When a drone flies on one battery, 35 A through 2.8 milliohms heats that battery's control board with 3.4 W. The case is sealed plastic, so the heat has to leave through its front wall, about 2 mm thick, conductivity about 0.2 W/mK.

Heights are from the battery's sole, x from its middle. The hot parts are under the board. A soft insulating pad covers them, 22 mm wide and centred at x = 17; it starts 2.4 mm behind the wall and reaches back 11 mm. Its level underside is at height 25.5.

The wall's inner face leans back by 1.5 degrees. It is free between a socket's top at height 10 and a shelf at 33.7, and for 39 mm either side of the middle. But the board's front edge stands only 1.3 mm behind it, from height 27.5 to 29.1. Outside, the hood over the drone's plug stands about 1 mm in front of the wall, up to height 21. Leads and cells lie below the pad, so stay above height 24 there. Quantity: 1,600 a year.

Plastic and the air outside both resist the heat, so it needs area. Through the pad's own 22 x 11 mm, 3.4 W would need 3.4 x 0.002 / (0.2 x 0.000242) = 140 K across the wall. A plate 70 x 22 mm glued to it, less the notch for its tab, has 1,130 mm², but the hood keeps the wind off what lies below height 21. The 690 mm² above that need 49 K.

The air needs more than the plastic. At about 50 W/m²K in flight it takes 3.4 / (50 x 0.00069) = 99 K, so the plate alone would run up to 148 K above the air, less what spreads sideways in the wall. Near the tab it would be hotter still, because most of the plate is fed through a neck of 5 x 1 mm. The case's PC-ABS softens at about 100 °C, which on a 30 °C day allows only 70 K.

So the plate alone does not cool the board enough. Half the board's resistance would not surely do, as 1.7 W still needs up to 74 K, and more at the neck. So the case's designer is asked for a window in the wall, 56 x 11 mm, centred, from height 22 to 33. A finned aluminium strip is glued into it from outside, onto the plate, and its fins pass over the hood. The strip is a piece of its own, because the plate goes in through the case's open underside and could not pass the wall with fins on. It is glued all round its edge, which keeps the case sealed where the plate's notch lies behind it. Beside and below the window, the plate is glued to the wall. The plate must not be made before the wall has this window. The model below is the plate alone: window and strip are still to be drawn.

The strip is 6063 aluminium, 55.6 x 10.6 mm, with a base 2 mm thick like the wall. With 14 upright fins 5 mm deep it has 2,070 mm² in the wind, so 3.4 W needs 3.4 / (50 x 0.00207) = 33 K. It meets the plate right above the tab, on about 150 mm², so the heat need not pass the neck.

That leaves 37 K for the glue and the metal. Heat-conducting silicone glue of 1 W/mK, at most 0.2 mm thick, takes 3.4 x 0.0002 / (1 x 0.00015) = 5 K. The tab takes 3.4 x 0.01 / (138 x 0.000023) = 11 K over a mean 10 mm. Past the tab, 1.9 W runs on along the strip's base over a mean 28 mm, which takes at most 1.9 x 0.028 / (200 x 0.000021) = 13 K. In all that is 62 K, within the 70 K. The strip itself gets up to 33 + 13 = 46 K above the air, which is 76 °C on that day. Bare metal that hot burns a finger at a touch, so the case also needs a hot-surface mark beside the strip.

The plate is 1 mm 5052-H32, which conducts well and bends without cracking on a 1 mm radius. It is laser-cut and bent once. The tab is cut from the plate itself, which leaves a 26 mm notch, with 1.5 mm of relief at each side of the bend.

The tab is 23 mm wide and runs back under the whole pad. It is bent by 91.5 degrees, not 90, so that it lies level on the pad although the wall leans. At 1 mm thick its underside is at height 24.5, above the cells. The plate clears the board's edge by 0.3 mm, less its glue.

The part in FreeCAD (millimetres):

```python
"""Heat spreader. z = 0 lies on the wall, and y runs up it from height 26.55. Its tab is bent in at y = 0, under the transistors and the fuse. A finned strip, not drawn here, is to be glued to it through a window that the wall still needs."""

import math
import FreeCAD as App
import Part
from FreeCAD import Vector

PACK_H = 48
PACK_WALL = 1.8
PACK_SEAM = 6.5
PACK_RIM = 2.1  # the shell's wall where it is welded over the base's
SPREADER_T = 1
SPREADER_HALF = 35
SPREADER_SPAN = (-15.5, 6.5)
SPREADER_TAB, SPREADER_REACH, SPREADER_R = (-28.4, -5.4), 11.5, 1  # its x runs against the battery's


def slab(x0, x1, y0, y1, r=0):
    box = Part.makeBox(x1 - x0, y1 - y0, SPREADER_T, Vector(x0, y0, 0))
    if r:
        box = box.makeFillet(r, [e for e in box.Edges if e.BoundBox.ZLength > SPREADER_T / 2])
    return box


NOSE_LEAN = math.degrees(math.atan2(PACK_WALL + 1.3 - PACK_RIM, PACK_H - 0.4 * PACK_WALL - 2.4 - PACK_SEAM))  # of the nose's wall, inside


def spreader_plate():
    """With a relief at each side of its tab."""
    x0, x1 = SPREADER_TAB
    plate = slab(-SPREADER_HALF, SPREADER_HALF, *SPREADER_SPAN, 2)
    relief = slab(x0 - 1.5, x1 + 1.5, SPREADER_SPAN[0] - 1, 1.5, 0.5)
    return plate.cut(relief).fuse(slab(x0, x1, 0, 2))


x0, x1 = SPREADER_TAB
profile = Part.Face(Part.makePolygon([
    Vector(x0, 0, 0),
    Vector(x1, 0, 0),
    Vector(x1, 0, SPREADER_T),
    Vector(x0, 0, SPREADER_T),
    Vector(x0, 0, 0),
]))
centre, axis = Vector(0, 0, SPREADER_T + SPREADER_R), Vector(-1, 0, 0)
bend = profile.revolve(centre, axis, 90 + NOSE_LEAN)

lean = math.radians(NOSE_LEAN)
end = profile.rotated(centre, axis, 90 + NOSE_LEAN)
tab = end.extrude(Vector(0, math.sin(lean), math.cos(lean)) * SPREADER_REACH)

result = spreader_plate().multiFuse([bend, tab]).removeSplitter()
Part.show(result)
```
